This part is the flat face that a hand-held rubber hardness gauge rests on, with the measuring tip coming through its middle. Distances run from the lock nut's face towards the sample.

- The gauge's stem, with an M10 x 0.75 external thread, enters 12 mm. Screwing the part 1 mm either way sets the tip's protrusion.
- The lock nut, 15.5 mm in diameter, jams against the upper end.
- The indenter lies on the axis: 5 mm diameter from 14.8 to 24.8 mm, 2.4 mm to 29.2 mm, then 1.25 mm to its tip at 33.2 mm. It moves up to 2.8 mm inward.
- The face lies 2.5 mm short of the tip, flat, with a 3 mm hole.
- The gauge is laid on its back with this axis 8 mm above the table. The standard's 18 mm diameter is waived for that.
- Load: 12.5 N. Talc and frequent wiping.
- 3,000 a year.

The tip's position fixes the length: 33.2 - 2.5 = 30.7 mm. The load is trivial, so wear, rust and flatness decide. I turn the part from stainless steel 303 and grind its face.

The outside is 15.5 mm, flush with the lock nut and 0.25 mm clear of the table. The M10 thread is 14 mm deep, because the stem reaches 13 mm when the foot is screwed fully in. Beyond it the 9.25 mm tapping bore simply runs on to 26.5 mm and leaves 2.1 mm all round the indenter's body.

The drill's cone leaves a solid end, with the 3 mm hole about 2.3 mm long. The indenter's 2.4 mm neck enters it with 0.3 mm to spare on each side. Both outer edges have a 0.2 mm chamfer, so the foot doesn't mark the rubber.

The part in OpenSCAD (millimetres):

```openscad
// Presser foot.

$fn = 96;

EDGE = 0.2;
DRILL_POINT = 118;
FOOT_HOLE = 3;
FOOT_D = 15.5;
FOOT_L = 30.7;
STEM_D = 10;
FOOT_PITCH = 0.75;
FOOT_TAP = 14;
FOOT_BORE_L = 26.5;
eps = 0.01;

function drill_point(d, angle = DRILL_POINT) = d / 2 / tan(angle / 2);

// A body of revolution about z, from the (diameter, z) corners of its section.
module turned(corners) {
    rotate_extrude()
        polygon([for (c = corners) [c[0] / 2, c[1]]]);
}

// A blind tapped hole, going in along +z.
module tapped(d, depth, pilot, pilot_depth) {
    turned([
        [0, -eps],
        [d, -eps],
        [d, depth],
        [pilot, depth],
        [pilot, pilot_depth],
        [0, pilot_depth + drill_point(pilot)]
    ]);
}

difference() {
    turned([
        [0, 0],
        [FOOT_D - 2 * EDGE, 0],
        [FOOT_D, EDGE],
        [FOOT_D, FOOT_L - EDGE],
        [FOOT_D - 2 * EDGE, FOOT_L],
        [0, FOOT_L]
    ]);
    tapped(STEM_D, FOOT_TAP, STEM_D - FOOT_PITCH, FOOT_BORE_L);
    translate([0, 0, -1])
        cylinder(d = FOOT_HOLE, h = FOOT_L + 2);
}
```
